- Need: a soft rest for wafers on a small air gripper. It must grip them, leave no mark, carry off static and let go at once when the air stops.
- Seat: a round pocket in a steel disc, 7.6 mm at the mouth, 8.2 mm at the floor, 0.9 mm deep. Measure heights from that floor.
- The gripper's metal rim is 1.0 mm above the floor; the wafer must rest about 0.5 mm above the rim.
- Air leaves under the disc's 9 mm edge, so stay inside that diameter.
- Load: up to 3.7 N pressing it into the pocket, and 0.6 N sideways.
- Pushed in by hand, without glue, and replaceable by the user.
- 3,200 pieces a year.

Silicone in an antistatic grade answers grip, softness and static together. Compression moulding suits so small and simple a shape, with the mould parting on a bead's crest.

The heights add up to 1.5 mm: 1.0 to the rim and 0.5 above it. A bead of 8.3 mm near the lower face squeezes through the 7.6 mm mouth and is held under the pocket's slope, while the 7.8 mm waist fills the mouth. Both faces are alike, so it can't be fitted upside down.

A flat pad could cling to a polished wafer. Each face therefore has a three-cornered relief, 0.3 mm deep, vented by a 0.7 mm slot at each corner. A window right through lets air out of the pocket as the spacer goes in. About 24 mm² of face remains, so 3.7 N presses with only 0.16 N/mm².

CAD program (FreeCAD, mm):

```python
"""Centre spacer. It stands on z = 0, and the work bears on its top. Both faces are alike, so it snaps in either way up."""

import math

import FreeCAD as App
import Part
from FreeCAD import Vector

NOZZLE_SUNK = 0.1  # the deflector's face behind the rim
POCKET_DEPTH = 0.9
SLOT_W = 0.7
CENTRE_SPACER_PROUD = 0.5
BEAD_D, BEAD_H = 8.3, 0.3  # round each face of the centre spacer; the lower one snaps into the dovetail
PAD_D, WAIST_D = 7.4, 7.8  # its faces pass the pocket's mouth, and its waist is squeezed there
TRIANGLE_R, TRIANGLE_CORNER, TRIANGLE_DEPTH = 1.9, 0.6, 0.3  # shallow three-cornered relief: inscribed and corner radius, depth
WINDOW_R, WINDOW_CORNER = 1.4, 0.9  # window right through, which lets air out of the pocket: inscribed and corner radius


def turned(outline):
    """The solid of revolution of an outline of (radius, z)."""
    points = [Vector(r, 0, z) for r, z in outline]
    face = Part.Face(Part.makePolygon(points + points[:1]))
    return face.revolve(Vector(0, 0, 0), Vector(0, 0, 1), 360)


def rounded_triangle(inscribed_r, corner_r, depth):
    """A three-cornered prism on z = 0, with one of its rounded corners on +x."""
    r = 2 * inscribed_r
    points = [Vector(r * math.cos(math.radians(a)), r * math.sin(math.radians(a)), 0) for a in (0, 120, 240)]
    prism = Part.Face(Part.makePolygon(points + points[:1])).extrude(Vector(0, 0, depth))
    upright = [e for e in prism.Edges if e.BoundBox.ZLength > depth / 2]
    return prism.makeFillet(corner_r, upright)


CENTRE_SPACER_H = CENTRE_SPACER_PROUD + NOZZLE_SUNK + POCKET_DEPTH

height = CENTRE_SPACER_H
half = [(0, 0), (PAD_D / 2, 0), (BEAD_D / 2, BEAD_H), (WAIST_D / 2, 2 * BEAD_H)]
spacer = turned(half + [(r, height - z) for r, z in reversed(half)])

# A relief in each face, vented at its corners, so that the work doesn't cling
slot = Part.makeBox(BEAD_D / 2, SLOT_W, TRIANGLE_DEPTH, Vector(BEAD_D / 4, -SLOT_W / 2, 0))
slots = [slot.rotated(Vector(0, 0, 0), Vector(0, 0, 1), a) for a in (0, 120, 240)]
relief = rounded_triangle(TRIANGLE_R, TRIANGLE_CORNER, TRIANGLE_DEPTH).multiFuse(slots).removeSplitter()
spacer = spacer.cut(relief)
spacer = spacer.cut(relief.translated(Vector(0, 0, height - TRIANGLE_DEPTH)))

window = rounded_triangle(WINDOW_R, WINDOW_CORNER, height)
spacer = spacer.cut(window)

result = spacer.removeSplitter()
Part.show(result)
```
